Two short braces stand between a low crossbar on the front of a mower and the frame tube 168 mm above it. The crossbar takes the dozer blade's thrust, and about 1 kN upward and 1 kN rearward of it reaches each brace, acting 20 mm below the bar's top. A 6 mm plate, cut to suit, will be welded on each end of the brace. One M10 bolt passes through the middle of each plate and on through the bar or tube; its head or nut, 16 mm across the flats, lies on the brace's side of the plate and must be reached with a spanner from the front. Snow and soil fall on it. The yearly need is 400.

The bolts end inside the brace, which rules out a closed tube: no spanner would reach them. An open channel with its mouth to the front does, with 42 mm between its flanges for a 16 mm nut.

I saw it from 50 × 40 mm S235 channel with 4 mm walls. The length is 168 mm less the two 6 mm end plates, so 156 mm, cut square.

Bending decides, not compression. The rearward 1 kN acts 182 mm below the channel's upper end and bends it with 182 N m. Its section modulus at the flange edges is about 3,000 mm³, which gives some 60 MPa, of 235. The upward 1 kN adds only 2 MPa.

The open side also lets snow and soil drop out instead of packing in. There are no holes in the channel itself, so it needs one cut and no drilling.

CAD program (CadQuery, mm):

```python
"""Channel, drawn lying down: x runs up the brace from its lower end, and the mouth, here toward +z, faces the mower's front."""

import cadquery as cq

PLATE = 4
LINK = 6
TUBE = 45
FRAME_TOP = 445
FRAME_UNDER = FRAME_TOP - TUBE
BAR_H = 40
BAR_Z = 212
CHANNEL_W = 50
CHANNEL_DEEP = 40
CHANNEL_LENGTH = FRAME_UNDER - BAR_Z - BAR_H / 2 - 2 * LINK

channel = (
    cq.Workplane("XY")
    .box(CHANNEL_LENGTH, CHANNEL_W, CHANNEL_DEEP, centered=(False, True, False))
    .cut(
        cq.Workplane("XY", origin=(0, 0, PLATE))
        .box(CHANNEL_LENGTH, CHANNEL_W - 2 * PLATE, CHANNEL_DEEP, centered=(False, True, False))
    )
)

result = channel
```
